One sliding piece must throw, release and stop both number wheels of a thumb-operated dice spinner. Datum: wheel axis and middle plane, seen from the back, y up.

Two ratchet gears with 2.1 mm teeth turn on the axis: 20 teeth, radius 8, from 0.5 to 5.3 in front; 24 teeth, radius 10.5, the same behind. Each is driven clockwise seen from its own side. At rest a tooth gap stands 26° past the bottom of each.

Rails guide the piece: 34.4 wide, floor 2.8 in front, edges undercut at 45° from 0.7 above it. Stroke 8 down, inside a case bore of radius 36. The crown's stem bears at y = 26; its socket is 4.2 × 5.6, widening to 5.4 between y = 34.2 and 36.2, and must snap on. A rubber band, 1.4 square, runs from posts at (±24, −4), 0.6 to 1.8 behind, and lifts the piece with 2.7 to 4 N.

The crown's end stop takes hard pushes. Up to 40 °C; 150 a year.

Springs, stops and slide can be one piece if the springs bend along the layers. So I print it flat and solid in PLA, with every feature standing on the bed.

A 34 mm wide frame surrounds the gears. On each side a hook reaches 1.5 mm inside the tooth points. Its arm stands nearly in line with the pull and is 11 mm long: 0.8 × 2.2 mm for the small gear, 0.6 × 5.4 for the large. Riding over a tooth strains them by about 0.5% and 0.4%, and the frame backs them after 1.7 mm.

Two pointed stops fill the gaps at rest. The large gear's stop stays outside radius 8.4, so it can be full height and still miss the small gear.

The tang has two prongs, 0.9 mm thick and 8.4 long. Each gives 0.5 mm at the socket, about 1% strain, once.

Headed pegs at (±11, −20.5) hold the band. The foot's corners are cut by 3 mm; square ones would come within 0.2 mm of the case at full stroke.

CAD program (FreeCAD, mm):

```python
"""Latch, seen from the back. z = 0 is its front face, which lies on the bed, 2.7 in front of the middle plane; z runs backward."""

import FreeCAD as App
import Part
from FreeCAD import Vector
from math import cos, degrees, hypot, radians, sin, tan

SNUG = 0.1  # pieces that are pushed into place, on each side
EASE = 0.2  # broken edges


class Gear:
    def __init__(self, teeth, radius, hook_y, arm, shank):
        self.teeth, self.radius, self.hook_y, self.arm, self.shank = teeth, radius, hook_y, arm, shank


GEAR_20 = Gear(20, 8, 2.3, 0.8, 2.8)
GEAR_24 = Gear(24, 10.5, 1.6, 0.6, 1.8)  # its hook is taller, so a thinner arm presses as hard
TOOTH_H, TOOTH_RAKE = 2.1, 5
STOP_TIP_R = 0.05
LATCH_T, SLIDE_T, SLIDE_EDGE = 5.4, 2.2, 0.6
SLIDE_HALF, HEAD_BAR_HALF = 17, 14
LATCH_TOP, LATCH_FOOT, BAR_W = 26, -23.5, 4
CORNER_R, FOOT_CHAMFER = 1, 3
TANG_W, TANG_TOP, LEDGE, PRONG_T, PRONG_BARB_H = 4, 35.6, 34.4, 0.9, 0.6
HOOK_BITE, HOOK_RAMP, HOOK_TIP_R, THROAT_R = 1.5, 2.3, 0.15, 0.3
SHANK_GAP, ARM_INSET = 0.3, 0.9  # from the teeth's points out to the shank, and in to the middle of the arm
CRANK_YS, ARM_ROOT = (-2.5, -6.5), -17.5  # where the shank ends, and the arm begins and ends
HOOK_ROOM = 1.7
STOP_PLAY = 0.1  # as drawn; the band takes it up
STOP_ANGLE, STOP_FOOT = 26, (-5, 3)  # from the bottom of a gear on to its stop; the sides of the stop's foot
BAND_T, BAND_AT = 1.2, 0.6  # as stretched
SPOOL_D, SPOOL_HEAD_D, PEG_HEAD_D = 4, 5.6, 7.4
PEG_X, PEG_Y = 11, -20.5


def polar(radius, angle):
    return radius * cos(radians(angle)), radius * sin(radians(angle))


def prism(points, height):
    outline = Part.makePolygon([Vector(x, y, 0) for x, y in points + points[:1]])
    return Part.Face(outline).extrude(Vector(0, 0, height))


def spool(foot, seat, head_d):
    """A post for the band, from height foot, with the band's groove at height seat."""
    base, neck, head = SPOOL_HEAD_D / 2, SPOOL_D / 2, head_d / 2
    low, high = seat - SNUG, seat + BAND_T + SNUG
    rim = high + head - neck
    return Part.makeCylinder(base, low - foot, Vector(0, 0, foot)).multiFuse([
        Part.makeCylinder(neck, high - low, Vector(0, 0, low)),
        Part.makeCone(neck, head, rim - high, Vector(0, 0, high)),
        Part.makeCylinder(head, 2 * EASE, Vector(0, 0, rim)),
    ])


def teeth(gear):
    """Point and root of each tooth in turn. They are driven clockwise, and the first gap holds the stop."""
    root = gear.radius - TOOTH_H
    rake = degrees(TOOTH_H * tan(radians(TOOTH_RAKE)) / root)
    angles = [360 * k / gear.teeth - 90 - STOP_ANGLE for k in range(gear.teeth)]
    return [point for angle in angles for point in (polar(gear.radius, angle + rake), polar(root, angle))]


def hook_back(gear):
    return gear.radius + SHANK_GAP + gear.shank


def hook_and_stop(gear, height):
    """For one gear, seen from its wheel. The hook pulls, on a long soft arm in line with the pull, and clicks back over the teeth.
    The stop comes in aslant, moves the wheel on to the next gap and seats there, so that even the slowest press changes the number."""
    tip, shank, back = (gear.radius - HOOK_BITE, gear.hook_y), gear.radius + SHANK_GAP, hook_back(gear)
    inner, outer = (gear.radius - ARM_INSET + side * gear.arm / 2 for side in (-1, 1))
    (high, low), top, foot = CRANK_YS, gear.hook_y + HOOK_RAMP, ARM_ROOT - BAR_W
    ahead, gap, behind = ((x, y - STOP_PLAY) for x, y in teeth(gear)[:3])
    pair = prism([
        tip, (shank, gear.hook_y), (shank, high), (inner, low), (inner, ARM_ROOT), (STOP_FOOT[1], ARM_ROOT), behind, gap, ahead,
        (STOP_FOOT[0], ARM_ROOT), (STOP_FOOT[0], foot), (PEG_X + CORNER_R, foot), (PEG_X + CORNER_R, ARM_ROOT), (outer, ARM_ROOT),
        (outer, low), (back, high), (back, top), (tip[0] + HOOK_RAMP, top)], height)
    for radius, corners in ((STOP_TIP_R, [gap]), (HOOK_TIP_R, [tip]), (THROAT_R, [(shank, gear.hook_y)]),
                            (CORNER_R, [(inner, ARM_ROOT), (outer, ARM_ROOT), (inner, low), (outer, low)])):
        edges = [e for e in pair.Edges for x, y in corners
                 if all(hypot(v.X - x, v.Y - y) < 1e-5 for v in e.Vertexes)]
        pair = pair.makeFillet(radius, edges)
    return pair


def fork():
    """The tang: two prongs, whose barbs snap over a ledge in the crown."""
    half = TANG_W / 2
    prong = prism([(half - PRONG_T, LATCH_TOP), (half, LATCH_TOP), (half, LEDGE), (half + PRONG_BARB_H, LEDGE),
                   (half - SNUG, TANG_TOP), (half - PRONG_T, TANG_TOP)], LATCH_T)
    return [prong, prong.mirror(Vector(0, 0, 0), Vector(1, 0, 0))]


left, right = -hook_back(GEAR_20) - HOOK_ROOM, hook_back(GEAR_24) + HOOK_ROOM

# Frame, with the hook and stop of the smaller gear; the long edges run under the rails
window = Part.makeBox(right - left, LATCH_TOP - BAR_W - ARM_ROOT, SLIDE_T, Vector(left, ARM_ROOT, 0))
window = window.makeFillet(CORNER_R, [e for e in window.Edges if e.BoundBox.ZLength > SLIDE_T / 2])

latch = Part.makeBox(2 * SLIDE_HALF, LATCH_TOP - LATCH_FOOT, SLIDE_T, Vector(-SLIDE_HALF, LATCH_FOOT, 0))
foot_edges = [e for e in latch.Edges if e.BoundBox.ZLength > SLIDE_T / 2 and e.CenterOfMass.y < 0]
latch = latch.makeChamfer(FOOT_CHAMFER, foot_edges)
long_edges = [e for e in latch.Edges
              if e.CenterOfMass.z > SLIDE_T - 0.01 and abs(e.CenterOfMass.x) > SLIDE_HALF - 0.01]
latch = latch.makeChamfer(SLIDE_T - SLIDE_EDGE, long_edges)
latch = latch.cut(window).fuse(hook_and_stop(GEAR_20, SLIDE_T).mirror(Vector(0, 0, 0), Vector(1, 0, 0)))

# Head bar, forked tang, and the hook and stop of the larger gear stand the full height
head_bar = Part.makeBox(2 * HEAD_BAR_HALF, BAR_W, LATCH_T, Vector(-HEAD_BAR_HALF, LATCH_TOP - BAR_W, 0))
for piece in [head_bar] + fork() + [hook_and_stop(GEAR_24, LATCH_T)]:
    latch = latch.fuse(piece)
for x in (PEG_X, -PEG_X):
    latch = latch.fuse(spool(0, LATCH_T / 2 + BAND_AT, PEG_HEAD_D).translated(Vector(x, PEG_Y, 0)))

result = latch.removeSplitter()
Part.show(result)
```
